- Work surface of a clean bench used from both long sides. Spills must run out over the sills, not into the base.
- Datum: centre of the upper surface, x along the bench.
- Side walls stand at x = ±670 mm. The long outer walls have inner faces at y = ±293.8 mm and sills level with the surface. The joint all round is sealed flush.
- Five steel bearers carry it, centred at x = 0, ±322 and ±644 mm. Each has a flat 134.6 mm wide and 576 mm long. Their height is set to suit the top, which is glued to their flats.
- A slot 5.8 mm wide and 100 mm deep is free between bearer ends and long walls.
- Each shut glass pane rests a 5 mm wide soft seal along y = ±276.3 mm.
- Load: 500 N on a hand-sized area, anywhere.
- Water, 70% ethanol, UV-C light, 10 to 35 °C.
- 400 a year.

The top has to bear 500 N between bearers and survive daily wiping, so I use bare 304 sheet, 1.52 mm thick, laser-cut, folded and passivated. It has no coating to scratch.

The free span between bearer flats is 322 - 134.6 = 187 mm. For a strip as wide as the span, held at both ends by the glue on the bearers, 500 x 187 / 8 = 11.7 N m. That gives 162 MPa, below the roughly 210 MPa at which 304 yields. Lying loose, the strip could see up to twice that and yield, so the glue is needed.

At a long edge there is sheet on only one side of the load, so both long edges are folded down 15 mm. The folds hang in the free slot, 2.3 mm clear of the bearers. The short ends lie on the outer bearers and stay flat.

The sheet measures 1336 x 583.6 mm, which leaves a 2 mm joint for sealant on every side. The flat reaches y = ±288.7 mm, so the panes' seals land on flat metal and not on the bend.

The model, in FreeCAD:

```python
"""Worktop, drawn upside down: its upper surface lies on z = 0 and its folds point to +z. Only earthed sheet and class II lamps are near it, so it has no earth wire."""

import FreeCAD as App
import Part
from FreeCAD import Vector

D = 590
T, T_TOP = 1.21, 1.52  # stock sheet: 18 and 16 gauge
BEND_R = 1.6  # inside radius
CHAMBER_X = 670
IN_Y = D / 2 - T
SEALANT = 2  # joint round the worktop


def rounded_block(length, width, bottom, top, radius):
    """Block centred on the z axis, with its two lower edges along x rounded."""
    block = Part.makeBox(length, width, top - bottom, Vector(-length / 2, -width / 2, bottom))
    edges = [
        e for e in block.Edges
        if abs(e.CenterOfMass.x) < 1e-4 and abs(e.CenterOfMass.z - bottom) < 1e-4
        and abs(e.CenterOfMass.y) > width / 4
    ]
    return block.makeFillet(radius, edges)


length = 2 * (CHAMBER_X - SEALANT)
width = 2 * (IN_Y - SEALANT)
height = 15
t = T_TOP

bend = BEND_R + t
outside = rounded_block(length, width, 0, height, bend)
inside = rounded_block(length, width - 2 * t, t, height, BEND_R)
sheet = outside.cut(inside).removeSplitter()

result = sheet
Part.show(result)
```
